- Job: keep the frame of a free-standing machine table from racking along its length.
- Datum: the corner where a leg's inner face meets the underside of the top rail.
- The brace's centreline meets the leg 500 mm below the datum and the rail 500 mm along from it.
- Leg and rail are mild steel square tube, 50 mm wide, with their faces flush.
- The leg stands on a levelling foot, which meets the floor 730 mm below the datum.
- Load: a 500 N push along the table at its top. Assume that one brace takes it all.
- Dry indoor hall; the finished frame is painted.
- 40 a year.

Equal 500 mm legs put the brace at 45 degrees, with a centreline of 707 mm. A 500 N push then puts 707 N along it. Over roughly 550 mm² of 50 x 3 mm tube that is 1.3 MPa, or about 2 MPa with the leverage of the leg's lower end, so strength does not choose the section. Width does: 50 mm tube lies flush with leg and rail, and the weld can run round the joint.

The material is mild steel S235, which welds readily to its neighbours. Each end is sawn at 45 degrees, so one side measures 757 mm and the other 657 mm. Both cuts use the same saw setting, and no end needs a cap.

Welding closes both ends. A 4 mm hole at mid-length lets the heated air out, so that it does not blow through the last of the weld.

The part in build123d (millimetres):

```python
"""Brace. Its centreline runs along z, from the leg's face at the origin to the rail's underside; +y looks toward the corner between them, the brief's datum."""

from math import cos, radians, sin, sqrt
from build123d import *

UP = (0, 0, 1)
REAR = (0, 1, 0)
RIGHT = (1, 0, 0)
CUT = Mode.SUBTRACT
STANDING = (Align.CENTER, Align.CENTER, Align.MIN)


def facing(way, x=0, y=0, z=0):
    """A place whose z points along way; on an upright face its y points up."""
    across = Vector(UP).cross(Vector(way))
    return Plane((x, y, z), x_dir=across if across.length > 1e-6 else RIGHT, z_dir=way).location


TUBE, TUBE_WALL, VENT = 50, 3, 4
BRACE_RUN = 500  # the braces stand at 45 degrees
BRACE_L = BRACE_RUN * sqrt(2)


def pin(d, length, start=(0, 0, 0), way=UP, mode=Mode.ADD):
    with Locations(facing(way, *start)):
        Cylinder(d / 2, length, align=STANDING, mode=mode)


def tube(size, wall, length, start=0):
    """Square tube along z, with an outer corner radius of 1.5 walls."""
    with BuildSketch(Plane.XY.offset(start)) as sketch:
        RectangleRounded(size, size, 1.5 * wall)
        RectangleRounded(size - 2 * wall, size - 2 * wall, 0.5 * wall, mode=CUT)
    extrude(sketch.sketch, amount=length)


def mitre(z, angle, keep):
    """Saws off the end at z; the cut rises by angle toward +y."""
    split(bisect_by=Plane((0, 0, z), z_dir=(0, -sin(radians(angle)), cos(radians(angle)))), keep=keep)


def vent(size, wall, z):
    pin(VENT, wall + 1, (0, -size / 2 - 0.5, z), REAR, CUT)


with BuildPart() as part:
    tube(TUBE, TUBE_WALL, BRACE_L + 2 * TUBE, -TUBE)
    mitre(0, 45, Keep.TOP)
    mitre(BRACE_L, -45, Keep.BOTTOM)
    vent(TUBE, TUBE_WALL, BRACE_L / 2)

result = part.part
```
